- One of two pins that lock a shut rack drawer. Each slides sideways out of the display into a fixed ear.
- Datum: x outwards from the display's centreline.
- Slider: 8 wide, centred on x = 105 when locked, fixed on the pin. The user's finger moves it 8 inwards.
- Spring: 24 long, round the pin, between the slider and a 1.4 thick notched rib at x = 76.2.
- Outer guide: a 5.4 mm hole in the display's side, x 202.7 to 203.7.
- Ear: 2 thick, inner face at x = 212.5, hole 5.8 mm; the frame behind it ends at x = 216. The pin must pass through both, and withdraw clear of the ear.
- When the drawer is pushed shut, a greased slope at 27 degrees to the direction of travel presses the pin in.
- Load: 50 N across the pin at the ear. Dry air. 4,000 a year.

The pin has to be guided at both ends, pass through spring and slider, and still reach the frame. One straight 5 mm rod, 149 long, does all of it. Locked, it lies from x = 70 to 219: 5.5 beyond the inner rib and 3 beyond the frame. Withdrawn by 8, its tip is at 211, clear of the ear by 1.5.

The 50 N acts 10.3 out from the display's skin: 515 / 12.3 = 42 MPa, low for steel. The diameter leaves 0.4 of play in the skin and 0.8 in the ear, so the pin finds its hole without exact alignment.

The nose is bevelled all round at 27 degrees, to match the slope, so it slides on the bevel and not on a corner, whichever way the pin is turned. The other end has a 1 mm chamfer, which leads it into slider and spring.

Free-cutting 11SMnPb30 bar is sawn, turned and nickel-plated. A knurl under the slider grips the press fit.

The part in CadQuery (millimetres):

```python
"""Front lock pin. Its nose is bevelled to the ear's slope. Knurled where the slider sits; the knurl is not drawn.
Z runs outwards along the pin, from 0 at its inner end, which lies at x = 70 when locked."""

import math
import cadquery as cq

RAMP_ANGLE = 27
PIN_D = 5
PIN_CHAMFER = 1
PIN_BEVEL = 1.5
FRONT_PIN = (70, 219)
PIN_NOSE = PIN_BEVEL * math.tan(math.radians(RAMP_ANGLE))

r, length = PIN_D / 2, FRONT_PIN[1] - FRONT_PIN[0]
pin = (
    cq.Workplane("XZ")
    .polyline([(0, 0), (r - PIN_CHAMFER, 0), (r, PIN_CHAMFER), (r, length - PIN_NOSE), (r - PIN_BEVEL, length), (0, length)])
    .close()
    .revolve(360, (0, 0, 0), (0, 1, 0))
)

result = pin
```
